- Base frame of a 2.7 kg six-legged robot; ten a year.
- Datum: 29 below the frame's belly, under the trunk's centre; x right, y forward, z up.
- Six upright yaw servos at (±60,±120), facing 45° outward, and (±100,0): lower flange at z 32, M2 screws 6.5 and 30.5 inboard, ±13.5 across; a raised panel 19.6 wide reaches down to z 29.
- Deck and shell above z 64: M3 at (±36,−78), (±52,12), (±22,40.5), (±14,96).
- Battery, 40 wide, y −107.5 to 27.5, enters from below, held to its hatch by a strap 16 wide and 1.2 thick, round both at y −60. Its front lead's plug, 15.5 x 8 x 21, must come out beside a socket in the right wall at (45,50,48).
- Hatch below z 29: M4 at (±28.5,−20); 8 mm pegs, 5 high, at (±28.5,4) and (±28.5,−86).
- Mast on face y 104: M3 at x ±14, z 37 and 49, pulled with up to 200 N each.
- Converter, 36 x 16 x 14, seated at z 38: tapping screws 2.9 at (−27,83.5) and (17,83.5).
- Load: 40 N upward on a foot 130 mm outside its yaw axis.

The frame must hold six servos round a battery that comes in from below, so it cannot have a closed floor. It is printed in PETG on its belly, in thick layers that lie along the 3 mm forked tongues under the servo flanges.

The bay is 42 mm wide, which leaves 1 mm on each side of the pack, and has a sloped lead-in. Ahead of it is room for the lead, and from there a straight chute, 28 mm long and up to 20.5 mm wide, takes the plug to a window in the right wall.

This opening splits the frame from its rear end, so the hatch's pegs have to tie its sides together. The front holes are round, 8.5 mm. The rear ones are slots 9.5 mm long, which take up the scatter of printed lengths. Forward of the bay the floor is 9 mm thick and carries the mast's load past the side windows. An 8 mm pad behind the front face takes the mast's inserts.

The model, in CadQuery:

```python
"""Chassis."""

import cadquery as cq

HIP_X, HIP_Y, MID_HIP_X, HIP_Z = 60, 120, 100, 48
LEGS = {"right front": (HIP_X, HIP_Y, 45, 1, -34, 0), "right middle": (MID_HIP_X, 0, 0, 1, -40, -3), "right rear": (HIP_X, -HIP_Y, -45, 1, -2, 3),
        "left front": (-HIP_X, HIP_Y, 135, -1, 63, -2), "left middle": (-MID_HIP_X, 0, 180, -1, 15, 0), "left rear": (-HIP_X, -HIP_Y, 225, -1, -65, -2)}
M2_HOLE = 2.4
M2_5_HOLE = 2.9
M3_INSERT = (4, 4)
MAST_INSERT = (4, 5.7)
M4_INSERT = (5, 8.1)
PILOT_LARGE = 2.3
SERVO_TAIL = 38.4
FLANGE_Z = 16
FLANGE_SPAN = (-35, -2.5)
FLANGE_ROW, FLANGE_HOLES = 13.5, (-6.5, -14.5, -22.5, -30.5)
PANEL_END = -33
HUB_R = 11.5
RAIL_IN = 10.1
RAIL_OUT = 16.5
BELLY_Z = 29
CHASSIS_FLOOR_Z = HIP_Z - FLANGE_Z
CHASSIS_TOP = HIP_Z + FLANGE_Z
WALL = 2.4
CHASSIS_REAR, CHASSIS_FRONT, CHASSIS_HALF = -102, 104, 45
CHASSIS_PLAN = [(23.3, CHASSIS_REAR), (CHASSIS_HALF, -80.3), (CHASSIS_HALF, -33.3), (61.3, -17), (61.3, 17), (CHASSIS_HALF, 33.3), (CHASSIS_HALF, 80.3), (21.3, CHASSIS_FRONT)]
YAW_SCREWS = (FLANGE_HOLES[0], FLANGE_HOLES[3])
POST_D = 8
SHELL_POSTS, HOUSING_POSTS = [(36, -78), (52, 12)], [(22, 40.5), (14, 96)]
REAR_WINDOW, FRONT_WINDOW = (-77, -48, 46), (57.5, 78, 38)  # from y, to y, sill
LEDGE_W = 14
BATTERY_W = 40
BATTERY_L = 135
BATTERY_END = -107.5
BATTERY_FRONT = BATTERY_END + BATTERY_L
STRAP_Y = -60
STRAP_W = 16
UNIT_SEAT_Z = 38
BAY_HALF, BAY_FRONT, BAY_WALL, BAY_LEAD_IN = 21, BATTERY_FRONT + 1, 2.3, 1
LEAD_ROOM_HALF, LEAD_ROOM_FRONT = 17, 72
XT60_Y, XT60_Z, XT60_BODY, XT60_EAR_L, XT60_SCREWS = 50, 48, (16, 8.4, 13), 29, 22  # upright in the right wall, so that the whole grip of the plug stands outside
XT60_CUP, XT60_ROOM = (4.3, 4.5), 12.5  # its solder cups, and the room behind it for them and their sleeved wires
CONVERTER_AT = (-5, 83.5)
CONVERTER_EARS = [(-22, 0), (22, 0)]
HATCH_T, HATCH_ROW, HATCH_SCREW_Y, HATCH_BOSS = 3, 28.5, -20, (12, 10)
HATCH_Z = BELLY_Z - HATCH_T
HATCH_SCREWS, HATCH_PEGS = [(HATCH_ROW, HATCH_SCREW_Y)], [(HATCH_ROW, 4), (HATCH_ROW, -86)]
HATCH_PEG, HATCH_PEG_PLAY = (8, 5), 0.5  # the pegs tie both sides of the bay together: 40 N on a middle foot pull on one with 240 N, 10 MPa on the 3 mm floor
HATCH_PEG_SLOT = 1  # the rear pegs' holes are so much longer than wide, which takes up the prints' scatter in length
MAST_W = 42
MAST_SEAT_T = 8
MAST_FOOT_SCREWS = [(x, z) for x in (-14, 14) for z in (37, 49)]
POWER_D = 4
BASE = (True, True, False)


def mirrored(half):
    """Points on the right, then their twins on the left."""
    return [*half, *[(-x, y) for x, y in reversed(half)]]


def at(x, y, z):
    return cq.Workplane("XY", origin=(x, y, z))


def hip_place(leg):
    x, y, angle = LEGS[leg][:3]
    return cq.Location(cq.Vector(x, y, 0), cq.Vector(0, 0, 1), angle)


def prism(half, z0, z1, inset=0):
    """The plan from z0 to z1, moved in by inset."""
    plan = at(0, 0, z0).polyline(mirrored(half)).close()
    if inset:
        plan = plan.offset2D(-inset, "intersection")
    return plan.extrude(z1 - z0)


def tongue():
    """The forked seat of one yaw servo's flange."""
    thickness = CHASSIS_FLOOR_Z - BELLY_Z
    screws = [(x, y) for x in YAW_SCREWS for y in (-FLANGE_ROW, FLANGE_ROW)]
    return (
        at(FLANGE_SPAN[1] - SERVO_TAIL / 2, 0, BELLY_Z)
        .box(SERVO_TAIL, 2 * RAIL_OUT, thickness, centered=BASE)
        .edges("|Z and >X").fillet(3)
        .cut(at(PANEL_END - 0.3 + SERVO_TAIL / 2, 0, BELLY_Z).box(SERVO_TAIL, 2 * RAIL_IN, thickness, centered=BASE))
        .cut(at(0, 0, BELLY_Z).circle(HUB_R).extrude(thickness))
        .cut(at(0, 0, BELLY_Z).pushPoints(screws).circle(M2_HOLE / 2).extrude(thickness))
    )


def converter_screws():
    return [(CONVERTER_AT[0] + x, CONVERTER_AT[1] + y) for x, y in CONVERTER_EARS]


def bay_plan(grown=0):
    """The opening in the belly: the pack's bay, and ahead of it the room for its lead."""
    return [(BAY_HALF + grown, BATTERY_END - grown), (BAY_HALF + grown, BAY_FRONT + grown),
            (LEAD_ROOM_HALF + grown, BAY_FRONT + grown), (LEAD_ROOM_HALF + grown, LEAD_ROOM_FRONT + grown)]


def chute_outline(z):
    """The way of the battery's plug, from the lead's room to the right front window."""
    rear, front = FRONT_WINDOW[:2]
    mouth = LEAD_ROOM_HALF - 1
    return at(0, 0, z).polyline([(mouth, rear), (CHASSIS_HALF, rear), (CHASSIS_HALF, front), (mouth + front - LEAD_ROOM_FRONT, front), (mouth, LEAD_ROOM_FRONT)]).close()


def strap_slots():
    x = BATTERY_W / 2 + WALL - 0.5
    return at(0, STRAP_Y, HATCH_Z).pushPoints([(-x, 0), (x, 0)]).box(2 * WALL, STRAP_W + 2, CHASSIS_TOP - HATCH_Z, centered=BASE)


height, posts = CHASSIS_TOP - BELLY_Z, mirrored(SHELL_POSTS + HOUSING_POSTS)
socket_h, socket_w, socket_l = XT60_BODY

chassis = prism(CHASSIS_PLAN, BELLY_Z, CHASSIS_TOP).cut(prism(CHASSIS_PLAN, CHASSIS_FLOOR_Z, CHASSIS_TOP, WALL))
for leg in LEGS:
    chassis = chassis.union(cq.Workplane(obj=tongue().val().moved(hip_place(leg))))

# the walls of bay and chute, and the socket's seat
walls = (
    prism(bay_plan(BAY_WALL), BELLY_Z, CHASSIS_TOP)
    .union(chute_outline(BELLY_Z).offset2D(BAY_WALL, "intersection").extrude(height))
    .union(
        at(LEAD_ROOM_HALF, 2 * XT60_Y - FRONT_WINDOW[0], BELLY_Z)
        .box(CHASSIS_HALF - LEAD_ROOM_HALF, 2 * (FRONT_WINDOW[0] - XT60_Y), height, centered=False)
    )
    .intersect(prism(CHASSIS_PLAN, BELLY_Z, CHASSIS_TOP))
)
chassis = chassis.union(walls).cut(chute_outline(UNIT_SEAT_Z).extrude(height))

for side in (1, -1):
    chassis = chassis.union(
        at(side * (CHASSIS_HALF - LEDGE_W / 2), sum(REAR_WINDOW[:2]) / 2, BELLY_Z)
        .box(LEDGE_W, REAR_WINDOW[1] - REAR_WINDOW[0], REAR_WINDOW[2] - BELLY_Z, centered=BASE)
    )
    for y0, y1, sill in (REAR_WINDOW, FRONT_WINDOW):
        chassis = chassis.cut(at(side * CHASSIS_HALF, (y0 + y1) / 2, sill).box(3 * WALL, y1 - y0, height, centered=BASE))

# pad for the mast
chassis = chassis.union(at(0, CHASSIS_FRONT - MAST_SEAT_T / 2, BELLY_Z).box(MAST_W - 2, MAST_SEAT_T, height, centered=BASE))
chassis = chassis.union(at(0, 0, BELLY_Z).pushPoints(posts).circle(POST_D / 2).extrude(height))

unit_seat = prism(CHASSIS_PLAN, BELLY_Z, UNIT_SEAT_Z).intersect(
    at(0, BAY_FRONT + BATTERY_L / 2, BELLY_Z).box(2 * CHASSIS_HALF, BATTERY_L, UNIT_SEAT_Z - BELLY_Z, centered=BASE)
)
lead_in = (
    at(0, 0, BELLY_Z).polyline(mirrored(bay_plan(BAY_LEAD_IN))).close()
    .workplane(offset=1.5 * BAY_LEAD_IN).polyline(mirrored(bay_plan())).close()
    .loft(ruled=True, combine=False)
)
chassis = (
    chassis.union(unit_seat)
    .cut(prism(bay_plan(), BELLY_Z, CHASSIS_TOP))
    .cut(lead_in)
    .cut(strap_slots())
)

hatch_screws = at(0, 0, BELLY_Z).pushPoints(mirrored(HATCH_SCREWS))
chassis = chassis.union(hatch_screws.box(HATCH_BOSS[0], *HATCH_BOSS, centered=BASE))
chassis = chassis.cut(at(0, 0, BELLY_Z).pushPoints(mirrored(HATCH_SCREWS)).circle(M4_INSERT[0] / 2).extrude(HATCH_BOSS[1]))

width = HATCH_PEG[0] + HATCH_PEG_PLAY
chassis = chassis.cut(at(0, 0, BELLY_Z).pushPoints(mirrored(HATCH_PEGS[:1])).circle(width / 2).extrude(HATCH_PEG[1]))
chassis = chassis.cut(at(0, 0, BELLY_Z).pushPoints(mirrored(HATCH_PEGS[1:])).slot2D(HATCH_PEG_SLOT + width, width, 90).extrude(HATCH_PEG[1]))

# the socket drops in with its wires on, and slides out into the wall
room_l = socket_l + XT60_ROOM - WALL
chassis = chassis.cut(
    at(CHASSIS_HALF - WALL - room_l / 2, XT60_Y, XT60_Z - XT60_EAR_L / 2 - 0.5)
    .box(room_l, socket_w + 0.6, height, centered=BASE)
)
# their way to the rear
chassis = chassis.cut(
    at(CHASSIS_HALF - socket_l - XT60_CUP[1] / 2, XT60_Y - socket_w, UNIT_SEAT_Z)
    .box(POWER_D + 3, 2 * socket_w, height, centered=BASE)
)
socket_wall = cq.Workplane("YZ", origin=(CHASSIS_HALF, XT60_Y, XT60_Z))
chassis = chassis.cut(socket_wall.rect(socket_w + 0.4, socket_h + 0.4).extrude(-WALL))
chassis = chassis.cut(
    cq.Workplane("YZ", origin=(CHASSIS_HALF, XT60_Y, XT60_Z))
    .pushPoints([(0, -XT60_SCREWS / 2), (0, XT60_SCREWS / 2)])
    .circle(M2_5_HOLE / 2).extrude(-WALL)
)

chassis = chassis.cut(at(0, 0, CHASSIS_TOP).pushPoints(posts).circle(M3_INSERT[0] / 2).extrude(-(M3_INSERT[1] + 3)))
chassis = chassis.cut(at(0, 0, UNIT_SEAT_Z).pushPoints(converter_screws()).circle(PILOT_LARGE / 2).extrude(-7.5))
chassis = chassis.cut(
    cq.Workplane("XZ", origin=(0, CHASSIS_FRONT, 0))
    .pushPoints(MAST_FOOT_SCREWS).circle(MAST_INSERT[0] / 2).extrude(MAST_SEAT_T + 1)
)

result = chassis
```
